A thin plastic aerial tube on a crash-prone quadcopter needs a holder that gives when the craft lands upside down. The holder stands on a 3.5 mm thick shelf with a 4.5 mm hole; take the shelf's top as z 0. The tube, 3 mm outside and 1.8 mm inside, must stay up in flight yet pull out by hand. A 1.1 mm aerial lead is threaded from below through the holder into the tube. A 1.6 mm deck plate slides in round the holder just above the shelf, in a slot 6.2 mm wide. No glue may be used, since the mechanics replace these parts at the field. The yearly need is 4,000, and only a small tool can be paid for.

Soft polyurethane solves both push fits and bends with the tube, and a part this small needs only a small mould. It parts at the shoulder, where the diameter steps, and is gated there from the side.

The spigot is 4.6 mm across, 0.1 mm over the shelf's hole, and 3.4 mm long, so it ends just inside the shelf. Above it the body is 6 mm across, which leaves 0.1 mm on each side in the deck's slot, and 7.5 mm high.

The socket for the tube is 2.9 mm across and 5 mm deep. Its 0.1 mm of grip holds the tube but lets a hand pull it out. Below it a 1.8 mm bore matches the tube's inside, so the lead meets no step on its way up. A funnel 3 mm wide at the spigot's end helps to find the hole, and the chamfered tip starts the spigot into the shelf.

The part in CadQuery (millimetres):

```python
"""Aerial sleeve. Its shoulder stands on the shelf at z = 0, and a funnel in its spigot finds the aerial lead."""

import cadquery as cq

MOUTH = 0.3  # lead-in of the tube's socket
AERIAL_D = 3
SLEEVE_D, SLEEVE_H, SLEEVE_SEAT, SLEEVE_EDGE = 6, 7.5, 5, 0.4
SLEEVE_HOLE, SLEEVE_GRIP, SPIGOT_H, SLEEVE_BORE, SLEEVE_FUNNEL = 4.5, 0.1, 3.4, 1.8, 3  # the soft sleeve is pushed into the shelf
AERIAL_GRIP = 0.1  # the soft tube is pushed into its sleeve and pulls out by hand

sleeve = (
    cq.Workplane("XY")
    .circle(SLEEVE_D / 2)
    .extrude(SLEEVE_H)
    .faces("<Z")
    .workplane()
    .circle((SLEEVE_HOLE + SLEEVE_GRIP) / 2)
    .extrude(SPIGOT_H)
    .faces("<Z or >Z")
    .edges()
    .chamfer(SLEEVE_EDGE)
    .faces("<Z")
    .workplane()
    .cskHole(SLEEVE_BORE, SLEEVE_FUNNEL, 90)
    .faces(">Z")
    .workplane()
    .cskHole(AERIAL_D - AERIAL_GRIP, AERIAL_D + 2 * MOUTH, 90, depth=SLEEVE_SEAT)
)

result = sleeve
```
